A robot's camera head stands over a slim mast, on a post beside the mast's own axis. Something at the mast's top must carry the head's post and house the electrical connection to it.

Positions are from the mast's axis:
- The mast is 25.4 mm square tube with 3 mm walls, and ends underneath. A 6 mm cable comes up inside it.
- The head's post, 38 x 19 mm, stands on top, centred 44 mm to the right.
- A socket with a 24 mm square flange faces left, 14 mm ahead of the axis. Its body reaches 10 mm inward.
- A 3 mm lead leaves upward for the pan motor, 18 mm ahead and 25 mm to the right.
- The worst load is a sideways knock of 100 N, 230 mm above the piece's middle.

It works outdoors in rain. 40 a year.

A flat plate could carry the post, but the socket and its wires would need a box as well. A length of rectangular tube does both jobs: the wires run inside, and the open ends are closed with welded caps, one of which takes the socket.

The tube is 50.8 x 25.4 mm with 3.2 mm walls. Its height just holds the 24 mm flange, and its width spans both the mast and the socket ahead of it. It is sawn 92 mm long, from 18 mm left of the mast's axis to 74 mm right.

The knock bends it with 100 × 0.23 = 23 N·m. Even with the cable hole taken out, about 2,600 mm³ remains, so the stress is 9 MPa. 6061 welds to mast and post.

Two holes are drilled: 16 mm in the floor over the mast's bore, and 6 mm in the roof for the motor's lead and its grommet.

CAD program (CadQuery, mm):

```python
"""Shelf. Ahead is -x, left is -y, up is z.

The solid's x = 0 and z = 0 are the tube's middle, 5 mm ahead of the mast's axis; its y = 0 is the robot's centre plane, 105 mm to the right of that axis.
MAST_AT, SHELF_X and PAN_LEAD are places on the robot.
"""

import cadquery as cq

INCH = 25.4
WALL = 3.2
MAST_AT = (188, -105)
SHELF_X = 183
SHELF_Y = (-123, -31)
PAN_LEAD = (170, -80)


shelf = (
    cq.Workplane("XZ", origin=(0, SHELF_Y[0], 0))
    .rect(2 * INCH, INCH)
    .rect(2 * INCH - 2 * WALL, INCH - 2 * WALL)
    .extrude(SHELF_Y[0] - SHELF_Y[1])
)
shelf = (
    shelf.copyWorkplane(cq.Workplane("XY", origin=(MAST_AT[0] - SHELF_X, MAST_AT[1], -INCH / 2)))
    .circle(16 / 2)
    .cutBlind(WALL)
)
shelf = (
    shelf.copyWorkplane(cq.Workplane("XY", origin=(PAN_LEAD[0] - SHELF_X, PAN_LEAD[1], INCH / 2)))
    .circle(6 / 2)
    .cutBlind(-WALL)
)

result = shelf
```
